- Under a drone's body, four nylon clamp blocks grip the two bent tubes of the landing gear. This part closes the clamps from below.
- Datum: body axis; x right, y rear.
- Blocks: 16 x 34 mm, centred at (±81.7, ±54.3), undersides level.
- Tubes: 14 mm thick. Outside the blocks they bend downward, and their undersides reach the level of the blocks' undersides at (±96.9, ±57.5).
- Each block has an M4 screw going up through it and an M4 stud coming down, at (±84.5, ±43.1) and (±78.9, ±65.4). The studs take wing nuts with an 8 mm seat.
- Load: when one foot lands first, its tube levers on the near block and pulls the far one down with about 280 N.
- Exposed to wet grass and grit.
- 60 a year.

Eight loose washers would close the clamps, but each block could then twist a little on its own. One plate across all four keeps them square to each other.

I rout it from 2 mm phenolic laminate. It is light and does not corrode in wet grass, but its cut edges and holes take up water, so they get a coat of varnish. At 60 a year a router program is all the tooling it takes.

The 280 N pull lands between a screw and a stud only 23 mm apart, with the tube in the middle. The plate therefore bends over that short span and not across the belly, which is why 2 mm can serve. The block above shares the bending.

The outline is an oval of 204 x 164 mm, with its corners rounded to 20 mm so that nothing catches in grass. Eight 4.5 mm holes give the M4 screws and studs a quarter of a millimetre all round, so the plate goes on over all four studs at once.

The tubes set the oval's length, because they bend down past its edge. An oval 224 mm long, with its corners rounded to 45 mm, would clear them by only 0.1 mm sideways and 0.02 mm in height. That is less than the play in the holes, so it could bear on the tubes and chafe them. The 204 mm oval leaves about 1 mm under each tube, and still 5.7 mm from each stud's centre to the edge, enough for the wing nut's seat.

The model, in CadQuery:

```python
"""Belly plate."""

import math
import cadquery as cq

LAMINATE_T = 2
LEG_ROOT_Y, LEG_ROOT_Z, LEG_YAW, LEG_LEAN = 34, -54.5, 14, 12
LEG_BEND_AT = 51
LEG_BEND_R = 254
SADDLE_TURN = 7.5
SADDLE_SCREW_Y = 11.5
BELLY_PLATE, BELLY_PLATE_CORNER, BELLY_PLATE_CORNER_R = (204, 164), (86, 70), 20  # an oval that keeps 1 mm below the falling tubes


def sin(degrees):
    return math.sin(math.radians(degrees))


def cos(degrees):
    return math.cos(math.radians(degrees))


def leg_frame(sx, sy):
    """x along the leg's root, y the way that it bends."""
    along, end = cq.Vector(sx * cos(LEG_YAW), sy * sin(LEG_YAW), 0), cq.Vector(sx * sin(LEG_LEAN), 0, -cos(LEG_LEAN))
    return cq.Plane(origin=(0, sy * LEG_ROOT_Y, LEG_ROOT_Z), xDir=along, normal=along.cross(end))


def leg_axis(sx, sy, turn):
    """On a leg's long bend, so many degrees into it."""
    return leg_frame(sx, sy).toWorldCoords((LEG_BEND_AT + LEG_BEND_R * sin(turn), LEG_BEND_R * (1 - cos(turn)), 0))


CORNERS = [(sx, sy) for sx in (-1, 1) for sy in (-1, 1)]
SADDLES = [cq.Plane(origin=leg_axis(sx, sy, SADDLE_TURN), xDir=(sx * cos(LEG_YAW), sy * sin(LEG_YAW), 0), normal=(0, 0, 1)) for sx, sy in CORNERS]
LEG_SCREWS, LEG_STUDS = ([saddle.toWorldCoords((0, side * sx * sy * SADDLE_SCREW_Y, 0)).toTuple()[:2] for saddle, (sx, sy) in zip(SADDLES, CORNERS)] for side in (-1, 1))

(length, width), (x, y) = BELLY_PLATE, BELLY_PLATE_CORNER
result = (
    cq.Workplane("XY")
    .moveTo(-x, -y)
    .threePointArc((0, -width / 2), (x, -y))
    .threePointArc((length / 2, 0), (x, y))
    .threePointArc((0, width / 2), (-x, y))
    .threePointArc((-length / 2, 0), (-x, -y))
    .close()
    .extrude(LAMINATE_T)
    .edges("|Z")
    .fillet(BELLY_PLATE_CORNER_R)
    .faces(">Z")
    .workplane(origin=(0, 0, 0))
    .pushPoints(LEG_SCREWS + LEG_STUDS)
    .hole(2 * 2.25)
)
```
